This is the right leg of a 90 g toy walker, 100,000 a year, driven at the hip by a crank and guided at the top by an arm. From the hip axis at the leg's inner face (millimetres: u rearward, v up, w outward), a 4 crank pin with a 5.6 collar enters from inside and its barbs open at w 5.6; the arm's 4 pin enters from outside at u -2.2, v 49, with barbs from w 1.7 to 0.1 and the arm bearing at w 6.1; the foot lies on the inner face and ahead of u -9.2, with two 2.8 by 5.4 prongs at u -6 and 3.8, v -34.7, which pass right through the leg to w 13, and between them a 2.2 wide hook that catches upward at v -32, w 5.7. Standing on one leg puts 0.9 N some 47 inboard, and other models in the kit need a spare pivot, a shoulder peg and a plug on it.

The load is small but acts far inboard: 0.9 N × 47 mm = 42 N mm, which tries to bend the leg sideways. An ABS tray section, with a 1.3 mm web and 1.2 mm rims 6 mm deep, has a modulus of about 20 mm³ near the ankle, so the stress is about 2 MPa.

Both pivots are 4.2 mm eyes. The hip's boss ends at w 5.6, where the crank's barbs open. At the top, a 5.6 mm recess, 1.7 mm deep, lets the arm's barbs open without standing out of the inner face.

At the ankle a thicker block holds two sockets, straight for 2.9 mm and then drafted, and a ledge for the hook. The rear edge bulges just below the hip.

The mould parts at the flat face, and steps to the ribbed peg's axis. Pins from both halves meet inside the eyes, which therefore need no draft. The spare eye, the ribbed peg and the hollow plug serve the other models.

The model, in FreeCAD:

```python
"""Right leg. The origin is on the hip axis at the inner face; y is u and z is v.
It is drawn with x outward and mirrored at the end, so in the finished part w runs along -x."""

import math
import FreeCAD as App
import Part
from FreeCAD import Vector

WALL = 1.3
DRAFT = 0.6
LAND = 2.9
PLAY = 0.2
LEAD = 0.3  # lead-in chamfer
LEG_TOP = (-2.2, 49)  # top eye of the leg, from its hip
PIN_D = 4
EYE_D = PIN_D + PLAY
RECESS_D = 5.6
RECESS_L = 1.7
DETENT_L = 5.7
LEG_W = 6
LEG_FRONT, LEG_SOLE, LEG_KNEE, LEG_HEEL, LEG_TOP_R = -9.1, -45.8, (12.1, -12), 6.6, 4.2
HIP_BOSS_D, HIP_BOSS_L, SPARE_EYE = 6.6, 5.6, (1.6, 27.5)
PEG_V, PEG_COLLAR, PEG_TIP = 43.6, -13.6, -25
FORK_U, FORK_V = ((-7.4, -4.6), (2.4, 5.2)), (-37.4, -32)  # the foot's two prongs
ANKLE_U, ANKLE_W = -1.1, 2.2  # the detent between them
COUPLER_U, COUPLER_V = (-5, -0.6), (-30, -18)  # plug of the right leg and socket of the left one, for other builds

OUT = Vector(1, 0, 0)


def box_points(us, vs):
    return [(us[0], vs[0]), (us[1], vs[0]), (us[1], vs[1]), (us[0], vs[1])]


def outline(x, points, inset=0.0, round_off=None):
    """A wire at x through anticlockwise (u, v) points, moved in by inset. round_off: {corner: radius}."""
    points = [Vector(x, u, v) for u, v in points]
    corners = []
    for i, point in enumerate(points):
        n0 = OUT.cross((point - points[i - 1]).normalize())
        n1 = OUT.cross((points[(i + 1) % len(points)] - point).normalize())
        inward = (n0 + n1) * (1 / (1 + n0.dot(n1)))
        corner = point + inward * inset
        if round_off and i in round_off:
            r = round_off[i] - inset
            centre = corner + inward * r
            corners.append((centre - n0 * r, centre - inward * (r / inward.Length), centre - n1 * r))
        else:
            corners.append((corner,))
    edges = []
    for corner, following in zip(corners, corners[1:] + corners[:1]):
        if len(corner) == 3:
            edges.append(Part.Arc(*corner).toShape())
        edges.append(Part.LineSegment(corner[-1], following[0]).toShape())
    return Part.Wire(edges)


def pad(x, points, height, draft=0.0, round_off=None):
    """Extrudes an outline from x along the x axis. round_off: {corner: radius}."""
    base = outline(x, points, 0, round_off)
    if not draft:
        return Part.Face(base).extrude(OUT * height)
    inset = abs(height) * math.tan(math.radians(draft))
    return Part.makeLoft([base, outline(x + height, points, inset, round_off)], True, True)


def post(x, at, d, height, draft):
    """A round boss."""
    tip = d / 2 - height * math.tan(math.radians(draft))
    return Part.makeCone(d / 2, tip, height, Vector(x, *at), OUT)


def bore(x, at, d, depth, lead=0.0):
    """A round hole; lead chamfers its mouth."""
    start, way = Vector(x, *at), OUT * math.copysign(1, depth)
    hole = Part.makeCylinder(d / 2, abs(depth), start, way)
    if lead:
        hole = hole.fuse(Part.makeCone(d / 2 + lead, d / 2 - lead, 2 * lead, start, way))
    return hole


def mouth(x, us, vs):
    """The lead-in of a square socket that opens at x."""
    (u0, u1), (v0, v1) = us, vs
    return pad(x, box_points((u0 - LEAD, u1 + LEAD), (v0 - LEAD, v1 + LEAD)), LEAD + 0.1, 45)


def leg_outline(inset):
    top = LEG_TOP[1] + LEG_TOP_R
    return [(LEG_FRONT + inset, LEG_SOLE + inset), (LEG_HEEL - inset, LEG_SOLE + inset), (LEG_KNEE[0] - inset, LEG_KNEE[1]),
            (LEG_TOP[0] + 3.6 - inset, top + 2.6 - 2 * inset), (LEG_FRONT + inset, top - 4.4 - inset * 0.6)]


def shoulder_peg():
    """Revolves (radius, height) points about an axis that runs forward."""
    points = [(0, -LEG_FRONT - 0.6), (2.5, -LEG_FRONT - 0.6), (2.5, -PEG_COLLAR), (3, -PEG_COLLAR), (3, 1.2 - PEG_COLLAR),
              (1.8, 1.2 - PEG_COLLAR), (1.8, -PEG_TIP - 2), (2, -PEG_TIP - 1.8), (2, -PEG_TIP - 0.8), (1.3, -PEG_TIP), (0, -PEG_TIP)]
    section = [Vector(LEG_W / 2 + r, -h, PEG_V) for r, h in points]
    face = Part.Face(Part.makePolygon(section + section[:1]))
    return face.revolve(Vector(LEG_W / 2, 0, PEG_V), Vector(0, -1, 0), 360)


def leg():
    """What both legs share; the web's flat face is at x = 0."""
    body = pad(0, leg_outline(0), LEG_W, DRAFT, {3: LEG_TOP_R - 0.2, 2: 6, 4: 0.6})
    body = body.cut(pad(LEG_W, leg_outline(WALL - 0.1), WALL - LEG_W, DRAFT, {3: LEG_TOP_R - WALL, 2: 5}))
    body = body.fuse(post(WALL, (0, 0), HIP_BOSS_D, HIP_BOSS_L - WALL, DRAFT))
    body = body.fuse(post(WALL, SPARE_EYE, HIP_BOSS_D, HIP_BOSS_L - WALL, DRAFT))
    body = body.fuse(post(WALL, LEG_TOP, 7.4, LEG_W - WALL, DRAFT))
    body = body.fuse(pad(WALL, [(LEG_FRONT + 1, FORK_V[0] - 1.1), (LEG_HEEL + 0.4, FORK_V[0] - 1.1),
                                (LEG_HEEL + 1.6, FORK_V[1] + 1.2), (LEG_FRONT + 1, FORK_V[1] + 1.2)],
                         DETENT_L - WALL, DRAFT)).removeSplitter()
    body = body.cut(pad(DETENT_L, box_points((FORK_U[0][1] + 1.1, FORK_U[1][0] - 1.1), (FORK_V[0] - 1.2, FORK_V[1])), WALL - DETENT_L, DRAFT))
    body = body.cut(pad(0, box_points((ANKLE_U - ANKLE_W / 2 - 0.2, ANKLE_U + ANKLE_W / 2 + 0.2), (FORK_V[1] - 1.8, FORK_V[1] - 0.03)), WALL))
    for us in FORK_U:
        body = body.cut(pad(0, box_points(us, FORK_V), LAND))
        body = body.cut(pad(LAND, box_points(us, FORK_V), DETENT_L - LAND, -DRAFT))
        body = body.cut(mouth(0, us, FORK_V))
    for u in (FORK_U[0][1] - 0.2, FORK_U[1][0] - 1.2):
        body = body.fuse(pad(WALL, box_points((u, u + 1.4), (LEG_SOLE + 1, FORK_V[0] - 1)), 3, DRAFT)).removeSplitter()
    body = body.cut(pad(-1, box_points((FORK_U[0][1] + 1.1, FORK_U[1][0] - 1.1), (LEG_SOLE - 1, LEG_SOLE + 4)), LEG_W + 2, -DRAFT))
    for at in ((0, 0), SPARE_EYE):
        body = body.cut(bore(0, at, EYE_D, HIP_BOSS_L, LEAD))
    body = body.cut(bore(LEG_W, LEG_TOP, EYE_D, -LEG_W, LEAD))
    body = body.cut(bore(0, LEG_TOP, RECESS_D, RECESS_L))
    # The ribbed shoulder peg; the walker does not use it
    body = body.fuse(shoulder_peg()).removeSplitter()
    body = body.cut(pad(0, box_points((PEG_TIP - 1, PEG_TIP + 3.2), (PEG_V - 0.5, PEG_V + 0.5)), LEG_W))
    for u in (-20.6, -18.4, -16.2):
        body = body.cut(pad(LEG_W / 2, box_points((u, u + 1.1), (PEG_V - 0.6, PEG_V + 0.6)), LEG_W))
    for u in (-13.4, -11.1):
        body = body.cut(pad(LEG_W / 2 + 1, box_points((u, u + 1.1), (PEG_V - 3, PEG_V + 3)), LEG_W))
    return body


piece = leg()
(u0, u1), (v0, v1) = COUPLER_U, COUPLER_V
piece = piece.fuse(pad(0, box_points(COUPLER_U, COUPLER_V), -8, DRAFT)).removeSplitter()
piece = piece.cut(pad(-8, box_points((u0 + WALL, u1 - WALL), (v0 + WALL, v1 - WALL)), 8, DRAFT))

result = piece.removeSplitter().mirror(Vector(0, 0, 0), OUT)
Part.show(result)
```
